Tilers squeeze their nippers with wet or gloved hands, at up to 500 N, and this soft outer part of the handgrip must give hold and keep the hand from sliding forward to the joint. It covers a polypropylene core that runs from x 61, measured from the pivot, and is about 12 mm thick under the skin and 12 to 14 mm deep along the handle, with two windows 2.5 mm wide at x 110 and 164, a stiffening rib that rises to y 32 near x 62, and a bare back edged by a step. Ahead of the core it closes round the steel tang, about 10 × 8 mm at x 54; the shut tool must fit a pocket 80 mm wide, centred on y 0, and 60,000 skins are needed a year. A loose band round both grips keeps the tool shut; it lies at x 149 to 158.5 and has room inside for grips 14.8 mm thick.

A separate soft sleeve could creep on the core, so I mould the skin over it as a second shot of thermoplastic elastomer, with the core still on its pin. The material runs into the two windows and is keyed there, and it ends against the step, which gives the mould a clean shut-off and leaves no thin edge to peel.

On the side facing the other handle it is 1.2 to 2.2 mm thick along the handle, and 1.4 mm at the flanks. That is enough to feel soft while the core carries the squeeze.

The guard rises to y 35.6, which is 8.6 mm above the neck behind it. Two of them make the shut tool 71 mm wide, inside the pocket. The core's rib stands inside the guard, so a pushing hand does not fold it over. A ridge runs back from the guard across the grip. The mouth is a boxy collar with a flat end at x 54, closed round the tang.

CAD program (CadQuery, mm):

```python
"""Grip skin."""

import math
import cadquery as cq

CROTCH = (11.5, 1.2, 9)
TANG = [(111.5, 20.9, 390), (172, 17.3, 1.8), (172.4, 21.7, 1.8), (111.5, 27, 470), (54, 19.5, 60)]
BACK = [(12, 16, 60), (-8.5, 11.5, 13)]
DRAFT = 7
EDGE_R = 1.2
LAP_T = 6
SHANK = [(14, LAP_T, 100), (54, 4.2, 20), (64, 3.7, 20), (180, 3, 0)]  # x, half thickness, radius
COLLAR = [((53.5, 8.8), (52, 23.5), 7.2, 3.6), ((58, 8.3), (56, 25.5), 7.6, 3.3), ((63.5, 8.2), (59, 28.3), 8, 2.9), ((70.5, 9.2), (60.5, 31.8), 8.3, 2.4)]
GUARD = [((77.3, 10.5), (61, 34.8), 8.6, 2), ((77.9, 10.6), (62, 35.6), 8.7, 2), ((78.5, 10.7), (63, 34.8), 8.5, 2)]  # its ridge runs back across the grip
NECK = [((80, 11), (65, 31.3), 7.7, 2), ((81.5, 11.2), (68, 28.6), 7.4, 2), ((83.5, 11.5), (73, 27), 7.3, 2), ((86, 11.9), (80, 27), 7.3, 2)]
HANDLE = [(90, 12.6, 28, 7.4), (99, 13.8, 29, 7.5), (109, 14.5, 29.5, 7.5), (119, 14, 28.8, 7.5), (129, 12.8, 27.3, 7.4), (139, 11.6, 26, 7.3)]  # x, inner y, outer y, half thickness
HOLLOW = [(149, 11.4, 25.4, 7.2), (158.5, 12.3, 26.3, 7.2)]  # where the band lies
BUTT = [((164, 13.2), (164, 27.4), 7.2, 2), ((168, 14), (168, 28), 7.1, 2), ((171.5, 15), (171, 27.5), 6.6, 2), ((174, 15.8), (173.3, 26), 5.4, 2), ((175.4, 16.5), (175, 24), 3.7, 2), ((176.3, 17.8), (176.3, 21), 1.4, 2)]
MOUTH, MOUTH_SLANT, MOULD_DRAFT = (54, 16), 4, 2
PAD = [(80, 30, 0), (86, 19, 9), (111, 22, 150), (145, 17.5, 100), (167.5, 20, 4.5), (171, 11, 0), (180, 11, 0), (180, 33, 0), (80, 33, 0)]  # the hard core stands bare here; the soft skin ends at its step
GRIP_TIGHT, FLAT_PLAY = 0.1, 0.15  # the bore is tight on the tang's edges and clears each of its flats
RIB, RIB_BITE = [(65, 16.4), (120, 21.2), (174, 19.2)], 0.25  # a crush rib along each flat takes up the forging's scatter
SLEEVE = [(61, 9.4, 23.2, 6.2), (69, 10.3, 24.3, 6.2), (79, 12.2, 25.4, 6), (90, 13.8, 26.6, 6), (99, 15, 27.6, 6.1), (109, 15.7, 28.1, 6.1), (119, 15.6, 27.4, 6.1),
          (129, 14.7, 25.9, 6), (139, 13.8, 24.6, 5.9), (149, 13.6, 24.1, 5.8), (158.5, 14.1, 24.8, 5.8), (172.5, 16.4, 24.4, 4.6)]  # the core under the skin
SLEEVE_FULLNESS = 2.3
STEADIES, STEADY_W = [(110, 19.2), (164, 18.9)], 2.5  # windows where the mould steadies its core pin; the skin keys into them
TONGUE = [(66, 20, 3, 4.5), (63.8, 26, 2, 4.5), (62.4, 32, 0.9, 2.5)]  # x, y, half length, half thickness: the core's rib in the guard


def rounded(corners, plane="XY"):
    """A closed outline through corners (x, y, radius)."""
    wire = cq.Wire.makePolygon([cq.Vector(x, y, 0) for x, y, _ in corners], close=True)
    for x, y, radius in corners:
        if radius:
            corner = min(wire.Vertices(), key=lambda v: (v.Center() - cq.Vector(x, y, 0)).Length)
            wire = wire.fillet2D(radius, [corner])
    sketch = cq.Workplane(plane)
    return sketch.newObject([wire.moved(sketch.plane.location)]).toPending()


def above(profile):
    """All that lies over a side profile of (x, z, radius)."""
    return rounded([*profile, (profile[-1][0], 15, 0), (profile[0][0], 15, 0)], "XZ").extrude(40, both=True)


def section(inner, outer, half, fullness):
    """An upright oval between two points of the grip's outline."""
    inner, outer = cq.Vector(inner), cq.Vector(outer)
    middle, across = (inner + outer) * 0.5, (outer - inner) * 0.5
    points = []
    for k in range(16):
        x, y = -math.cos(math.radians(22.5 * k)), -math.sin(math.radians(22.5 * k))
        size = (abs(x) ** fullness + abs(y) ** fullness) ** (-1 / fullness)
        points.append(middle + (across * x + cq.Vector(0, 0, half * y)) * size)
    return cq.Wire.assembleEdges([cq.Edge.makeSpline(points, periodic=True, parameters=list(range(17)))])


def loft(rows):
    """A solid through the sections of these rows."""
    return cq.Workplane(obj=cq.Solid.makeLoft([section(*row) for row in rows]))


def square(rows, fullness=2):
    """Rows of (x, inner y, outer y, half thickness) as sections square to x."""
    return [((x, inner), (x, outer), half, fullness) for x, inner, outer, half in rows]


def grip_body():
    slant = math.radians(MOUTH_SLANT)
    mouth = cq.Plane(origin=(*MOUTH, 0), xDir=(0, 0, 1), normal=(-math.sin(slant), math.cos(slant), 0))
    lean = 10 * math.tan(math.radians(MOULD_DRAFT))
    front = (
        cq.Workplane(mouth)
        .polyline([(0, 0), (-10, lean), (-10, -5), (10, -5), (10, lean)])
        .close()
        .extrude(15, both=True)
    )
    return (
        loft(COLLAR + GUARD[:1])
        .union(loft(GUARD))
        .union(loft(GUARD[-1:] + NECK + square(HANDLE + HOLLOW) + BUTT))
        .cut(front)
    )


def core_body():
    lean = math.tan(math.radians(MOULD_DRAFT))
    pad = cq.Solid.extrudeLinear(rounded(PAD).val(), [], cq.Vector(10 * lean, 10 * lean, 10))
    windows = (
        cq.Workplane("XY")
        .pushPoints([(x, y - 4) for x, y in STEADIES])
        .placeSketch(cq.Sketch().rect(STEADY_W, 8).vertices().fillet(0.4))
        .extrude(10, both=True, taper=-MOULD_DRAFT)
    )
    return (
        cq.Workplane(obj=pad)
        .mirror("XY", union=True)
        .union(loft(square(SLEEVE, SLEEVE_FULLNESS)))
        .union(loft([((x - reach, y), (x + reach, y), half, 2) for x, y, reach, half in TONGUE]))
        .cut(windows)
    )


def core_pin():
    """Forms the grip's bore; its two flutes form the crush ribs."""
    (x0, z0, _), (x1, z1, _) = SHANK[-2:]
    rib = cq.Edge.makeThreePointArc(
        *[cq.Vector(x, y, z0 + (z1 - z0) * (x - x0) / (x1 - x0) - RIB_BITE) for x, y in RIB]
    )
    along = rib.tangentAt(0)
    flute = (
        cq.Workplane(cq.Plane(origin=rib.startPoint(), xDir=cq.Vector(0, 0, 1).cross(along), normal=along))
        .polyline([(0, 0), (1, 1), (-1, 1)])
        .close()
        .sweep(rib)
    )
    return (
        rounded([(*CROTCH[:2], 3), *TANG, (*BACK[0][:2], 3)])
        .offset2D(-GRIP_TIGHT / 2)
        .extrude(LAP_T + 1, taper=DRAFT)
        .cut(above([(0, LAP_T, 0), *SHANK]).translate((0, 0, FLAT_PLAY)))
        # the edges between the top and the flanks
        .edges("not |Y")
        .filter(lambda e: e.BoundingBox().zmin > 1)
        .fillet(EDGE_R)
        .cut(flute)
        .mirror("XY", union=True)
    )


result = grip_body().cut(core_body()).cut(core_pin())
```
